On a welding table with 28 mm holes at 100 mm pitch, this fixture pushes a workpiece sideways against two fixed posts. Taking the table's face as datum, the work is a steel tube 40 mm high. The push comes from an M10 socket head screw to ISO 4762, 70 mm long with 32 mm of thread from its tip, that should act low on the tube so that it doesn't roll, with up to 3 kN. Two ball-lock bolts hold the fixture from above. Their shanks are 27.9 mm, their heads 38 mm across, and they clamp exactly 25 mm of thickness. Spatter lands on everything, and the torch passes close above. Make 80 a year.

The bolts fix the thickness at 25 mm, so a milled flat bar is the natural form. Two 28 mm holes, 100 mm apart, match the table. A width of 50 mm leaves 6 mm of seat beyond the 38 mm heads on both sides, and 160 mm of length gives 16 mm of metal past each hole.

The M10 screw runs straight across the middle at half height, 12.5 mm above the table, in the lower third of the tube. A thread through all 50 mm of the bar would jam it: the screw's own 32 mm of thread run out while the tip is still 18 mm inside, so it never reaches the tube. An 11 mm bore, 35 mm deep from the head's side, therefore lets the plain shank in, and only the last 15 mm toward the tube are threaded. The tip can then come 17 mm out of the bar; with the posts one row of holes away, the tube stands 10 mm off. The thread's ten turns carry 3 kN at about 13 MPa on their flanks, so they wear slowly. The bore leaves 7 mm of steel above and below. A 3 kN push gives 75 N m between the bolts, only about 13 MPa beside the bore.

S235 is strong enough at that stress. The bar is blackened, not painted, because paint would burn and spoil the seat. The holes have a 1 mm lead-in for quick setting.

The model, in CadQuery:

```python
"""Clamp bar."""

import cadquery as cq

HOLE_D, HOLE_PITCH = 28, 100
STOP_BAR_T = 25
STOP_BAR_SIZE = (160, 50)
LEAD_IN = 1
CLAMP_BAR_BORE = (11, 35)  # lets in the screw's plain shank; the thread starts on its floor
CLAMP_BAR_THREAD = 10

result = (
    cq.Workplane("XY")
    .box(*STOP_BAR_SIZE, STOP_BAR_T, centered=(True, True, False))
    .edges("|Z")
    .fillet(5)
    .faces(">Z")
    .workplane(origin=(0, 0, STOP_BAR_T))
    .rarray(HOLE_PITCH, 1, 2, 1)
    .cskHole(HOLE_D, HOLE_D + 2 * LEAD_IN, 90)
    .faces(">Y")
    .workplane(origin=(0, STOP_BAR_SIZE[1] / 2, STOP_BAR_T / 2))
    .cboreHole(CLAMP_BAR_THREAD, *CLAMP_BAR_BORE)
)
```
